One snap latch serves two places in a laboratory instrument: it holds the front door shut and keeps a sliding cover forward. Each instrument has two, so 2,400 are needed a year. Sizes are in mm from the line through the latch's two fixing points, which are 12 apart, and from its flat seat.

- The keeper is a 2 mm steel sheet. The face to be hooked is 37.5 from the fixing line, and the sheet's edge lies 1 below the seat plane.
- At the door the keeper is a slot, 7.5 from that edge to the far one and 16 wide. The latch must pass through it.
- It snaps shut by itself when door or cover is pushed home.
- Pulling must not open it. It is released by a push away from the keeper's edge, about 45 from the fixing line: by screwdriver at the door, by finger at the cover. Force: 10 N at most.
- Fixings: M3 screws at the door, 2.9 mm tapping screws at the cover.

Bending strain decides this part, because the arm is its own spring. The barb is 3.2 mm deep and the keeper's edge lies 1 mm off, so the arm must lift 2.2 mm to let go. With 33 mm free and 2.6 mm thick, the strain is 1.5 x 2.6 x 2.2 / 33² = 0.8%. If pushed until the door's slot stops it, at 3.9 mm, it reaches 1.4%. Acetal recovers from such short bends and slides well on a steel edge.

For a 12 mm wide arm and a modulus of 2,600 MPa, lifting at the barb takes 3 x 2,600 x 17.6 x 2.2 / 33³ = 8 N. Pushing further out takes less.

The barb's holding face is square, so a pull cannot cam it open. It stands at 38 mm, which leaves 0.5 mm of play. In front of it a ramp runs 10 mm to a thin tip. It lifts the arm on closing and gives screwdriver or finger a place to push.

Arm, barb and foot are moulded in one piece.

The part in FreeCAD (millimetres):

```python
"""Latch."""

import FreeCAD as App
import Part
from FreeCAD import Vector

LATCH_REACH = 38
LATCH_T = 3
ARM_T = 2.6
BARB = 3.2
LATCH_TIP = 0.8


def grid(place, dx, dy, nx=2, ny=2):
    return [place + Vector(dx * (i - (nx - 1) / 2), dy * (j - (ny - 1) / 2), 0) for i in range(nx) for j in range(ny)]


LATCH_SCREWS = grid(Vector(0, 0, LATCH_T), 0, 12, 1)


def pad(w, l, z0, z1, r):
    """A rectangle at z0, extruded to z1."""
    box = Part.makeBox(w, l, z1 - z0, Vector(-w / 2, -l / 2, z0))
    corners = [e for e in box.Edges if e.BoundBox.ZLength > (z1 - z0) / 2]
    return box.makeFillet(r, corners)


def peg(d, z0, z1, at):
    """A circle at z0, extruded to z1."""
    return [Part.makeCylinder(d / 2, abs(z1 - z0), p + Vector(0, 0, z0), Vector(0, 0, z1 - z0)) for p in at]


def holes(shape, d, places, depth=7):
    return shape.cut(peg(d, 0, -depth, places))


latch = pad(10, 22, 0, LATCH_T, 2)

x = -LATCH_REACH
profile = Part.makePolygon([
    Vector(0, -6, 0),
    Vector(0, -6, ARM_T),
    Vector(x - 11, -6, ARM_T),
    Vector(x - 11, -6, ARM_T - LATCH_TIP),
    Vector(x - 1, -6, -BARB),  # the ramp runs to the tip
    Vector(x, -6, -BARB),
    Vector(x, -6, 0),
    Vector(0, -6, 0),
])
arm = Part.Face(profile).extrude(Vector(0, 12, 0))
latch = latch.fuse(arm).removeSplitter()
latch = holes(latch, 3.4, LATCH_SCREWS)

result = latch
Part.show(result)
```
